Between a robot's chest and its moving head there must be no gap for a finger. Design the fixed collar that closes it and also limits how far the head turns.

Datum is the top of the neck's bearing housing: 54 mm in diameter, with three M3 threads on a 46 mm circle, one of them on the robot's left. A spindle of 28 mm passes up through the collar, and carries a 44 mm flange whose underside is 5 mm above the datum. It is fitted last, from above.

The head tilts 15 degrees each way about an axis 45 mm above the datum. Its opening is a sphere of 60 mm radius about that axis. A yoke turns with the spindle; its tongue points forward, is 12 mm wide, reaches 37 mm from the centre and lies 10 to 13 mm above the datum. The yoke's other corners reach 31.4 mm from the centre. The head pans 60 degrees each way and must be stopped just beyond, against 2.7 N m. A soft neck cover will be glued to the underside. Black, 30 a year.

A gap that stays even while the head tilts calls for a sphere about the tilt axis. The collar is a bowl of 58 mm outer radius and 3 mm wall, 2 mm inside the head's opening. A bowl with an inner stop and 30 a year suit powder-printed PA12, tumbled and dyed black.

A 4 mm skirt centres it on the housing with 0.2 mm of play all round. The web is 3 mm thick: button heads of 1.65 mm on it still pass 0.35 mm under the spindle's flange. The 32 mm hole lets the spindle in after the collar is screwed down.

The pan stop is a raised ring segment from 32.5 mm radius outward, open for 147 degrees at the front. The tongue meets its ends at 63 degrees. It rises to 14 mm, 1 mm past the tongue. The tongue's sides are parallel and the stop's ends radial, so they meet at an angle of 11 degrees, on the stop's inner edge. At 2.7 N m the tongue presses there with about 85 N. Nylon yields at about 45 MPa, so the 3 mm long edge flattens to a width of 0.6 mm, which takes a depth of 0.1 mm, and then holds.

The model, in FreeCAD:

```python
"""Neck collar. The origin is on the neck's axis, 103 below the top of the bearing housing; the front is -y."""

import math

import FreeCAD as App
import Part
from FreeCAD import Vector

SHOULDER_Z = 1162
TILT_Z = 1310
PAN_RANGE = 60
OVERRUN = 3
ORIGIN, UP = Vector(0, 0, 0), Vector(0, 0, 1)


def polar(r, angle):
    return r * math.cos(math.radians(angle)), r * math.sin(math.radians(angle))


def circle_of(d, count, start=0):
    return [polar(d / 2, start + 360 * k / count) for k in range(count)]


CLEAR = {2: 2.4, 2.5: 2.9, 3: 3.4, 4: 4.5, 5: 5.5, 6: 6.6, 8: 9}  # ISO 273 medium
SHEET = 3  # thickness of the yoke's tongue


def drill(shape, d, depth, spots, z):
    """Holes from the height z down to depth."""
    return shape.cut([Part.makeCylinder(d / 2, depth, Vector(x, y, z - depth)) for x, y in spots])


def lug(r, z, middle, half):
    """Part of a ring about z between the limits r and z, half degrees to each side of middle."""
    (r0, r1), (z0, z1) = r, z
    corners = [Vector(r0, 0, z0), Vector(r1, 0, z0), Vector(r1, 0, z1), Vector(r0, 0, z1), Vector(r0, 0, z0)]
    ring = Part.Face(Part.makePolygon(corners)).revolve(ORIGIN, UP, 2 * half)
    return ring.rotated(ORIGIN, UP, middle - half)


NECK_OUTSIDE = 54
NECK_LENGTH = 72
NECK_PCD = 46
NECK_COVER_SCREWS = 3
NECK_GAP = 5
FLANGE_T = 5
NECK_REACH = NECK_LENGTH + NECK_GAP + FLANGE_T

NECK_PLATE_Z = 31
NECK_FORK = TILT_Z - SHOULDER_Z - NECK_PLATE_Z - NECK_REACH
PAN_TONGUE = (12, 37)
PAN_LUG_R = 32.5
BALL_R = 58
BALL_WALL = 3
BALL_RIM = -10
BALL_Z, COLLAR_WEB, COLLAR_PILOT = TILT_Z - SHOULDER_Z, NECK_PLATE_Z + NECK_LENGTH, NECK_OUTSIDE / 2 + 3


def on_ball(r, z):
    return Vector(math.sqrt(r**2 - (BALL_Z - z) ** 2), 0, z)


def ball_arc(r, z0, z1):
    return Part.Arc(on_ball(r, z0), on_ball(r, (z0 + z1) / 2), on_ball(r, z1)).toShape()


web, rim, inner, bore = COLLAR_WEB, BALL_Z + BALL_RIM, BALL_R - BALL_WALL, NECK_OUTSIDE / 2 + 0.2
top = BALL_Z - NECK_FORK + SHEET + 1

outline = Part.makePolygon([
    on_ball(inner, web + 3),
    Vector(16, 0, web + 3),
    Vector(16, 0, web),
    Vector(bore, 0, web),
    Vector(bore, 0, web - 4),
    Vector(COLLAR_PILOT, 0, web - 4),
    Vector(COLLAR_PILOT, 0, web),
    on_ball(BALL_R, web),
])
profile = Part.Wire(outline.Edges + [
    ball_arc(BALL_R, web, rim),
    Part.makeLine(on_ball(BALL_R, rim), on_ball(inner, rim)),
    ball_arc(inner, rim, web + 3),
])
collar = Part.Face(profile).revolve(ORIGIN, UP, 360)

stop = lug((PAN_LUG_R, BALL_R), (web + 2, top), 90, 180 - PAN_RANGE - OVERRUN - math.degrees(math.asin(PAN_TONGUE[0] / 2 / PAN_LUG_R)))
stop = stop.common(Part.makeSphere(BALL_R - 1, Vector(0, 0, BALL_Z)))
collar = collar.fuse(stop).removeSplitter()  # it rises past the yoke's tongue, and stops it
collar = drill(collar, CLEAR[3], 3, circle_of(NECK_PCD, NECK_COVER_SCREWS), web + 3)

result = collar
Part.show(result)
```
